Hold a mower's battery down on its chassis, and carry the pack's protection board above it.

Measure x from the drive axle toward the tail, y from the centreline, z from the lawn. The pack weighs about 1 kg. Two plastic frames hold its cells, with tops at z 149.4, centred at x 33, y ±22. Foam strips of 126 × 8 × 3 mm go on them and should be squeezed by 1 mm.

The chassis offers four bosses for 3.9 mm screws, mouths at z 100, at x -28 and 84, y ±47. Below z 148 there is only the space between the pack's ends, 33 mm from the centreline, and the wheel motors' ends at 56 mm.

The board is 84 × 56 mm, centred at x 28, underside at z 161.4, with 2.9 mm screws at ±37 and ±23 from its middle.

Owners turn the mower over to change blades; allow 100 N upward for a knock. Lithium cells lie right below. 15,000 a year.

With cells below and a power board above, flame resistance comes first, so this is moulded in ABS V0.

A 3.5 mm plate, 137 × 56 mm, lies at z 151.4. That is 2 mm above the frames, so each 3 mm foam strip is squeezed by 1 mm and takes up the scatter of frames and cells.

The bosses are some 50 mm lower. Solid feet would sink and need very long screws. Instead four hollow posts reach down between pack and motors, with 3.5 mm floors, and 13 mm screws sit at their bottoms. The posts are 15.2 mm across at the foot and widen upward by 1.5°, so they leave the mould easily and a driver fits in.

Two cross strips widen the plate over the posts. Four small bosses, 6.5 mm high, carry the board clear of the plate.

The part in CadQuery (millimetres):

```python
"""Battery clamp. Presses the cell frames onto the chassis's ribs through two foam pads, and carries the protection board."""

from math import radians, tan
import cadquery as cq

WALL = 3.5
DRAFT, PIN_DRAFT = 1.0, 0.6
BIG, SMALL = (3.9, 3.12, 4.4, 7.8), (2.9, 2.32, 3.3, 5.8)
CELL_PITCH = 19.6
PACK = (33, 119)
FRAME_RING = 21.6
PACK_HALF, PAD = CELL_PITCH + FRAME_RING / 2, (126, 8, 3)  # half the pack's height; a foam pad, which is squeezed by 1
CLAMP_SCREWS, CLAMP_Z = ((-28, -47, 100), (84, -47, 100)), PACK[1] + PACK_HALF + PAD[2] - 1
PACK_BOARD = ((28, 0, CLAMP_Z + 10), (84, 56), (37, 23))


def drafted(x0, x1, width, radius):
    """A plate with round corners that narrows by its draft on the way down to CLAMP_Z."""
    length, inset = x1 - x0, WALL * tan(radians(DRAFT))
    lower = cq.Sketch().rect(length - 2 * inset, width - 2 * inset).vertices().fillet(radius - inset)
    upper = cq.Sketch().rect(length, width).vertices().fillet(radius)
    return (
        cq.Workplane("XY", origin=((x0 + x1) / 2, 0, CLAMP_Z))
        .placeSketch(lower, upper.moved(cq.Location((0, 0, WALL))))
        .loft(ruled=True)
    )


def cones(spots, z0, z1, d, draft):
    """At each spot, a round of diameter d at z0 that widens by its draft on the way to z1."""
    h = abs(z1 - z0)
    cone = cq.Solid.makeCone(
        d / 2, d / 2 + h * tan(radians(draft)), h, cq.Vector(0, 0, z0), cq.Vector(0, 0, z1 - z0)
    )
    return cq.Workplane("XY").pushPoints(spots).eachpoint(cone)


top, (front, rear) = CLAMP_Z + WALL, CLAMP_SCREWS
seat = front[2]
clamp_spots = [(x, side * y) for x, y, _ in CLAMP_SCREWS for side in (1, -1)]

(board_x, board_y, board_z), _, (dx, dy) = PACK_BOARD
board_spots = [(board_x + i * dx, board_y + k * dy) for i in (-1, 1) for k in (-1, 1)]

result = drafted(front[0] - 11, rear[0] + 14, 56, 4)
for x, y, _ in CLAMP_SCREWS:
    result = result.union(drafted(x - 10.5, x + 10.5, 2 * (10.5 - y), 9))

# hollow posts that bring the screws' heads up to their bosses
well_d = 2 * BIG[0] + 7.4
result = (
    result.union(cones(clamp_spots, seat, top - 1, well_d, 1.5))
    .cut(cones(clamp_spots, seat + WALL, top, well_d - 1.5 * WALL, 1.5))
    .cut(cq.Workplane("XY", origin=(0, 0, seat - 4)).pushPoints(clamp_spots).circle(BIG[2] / 2).extrude(8))
)

# the protection board's posts and their pilot holes
result = (
    result.union(cones(board_spots, board_z, top - 1, SMALL[3], PIN_DRAFT))
    .cut(cones(board_spots, board_z, CLAMP_Z + 1.5, SMALL[1], -PIN_DRAFT))
)
```
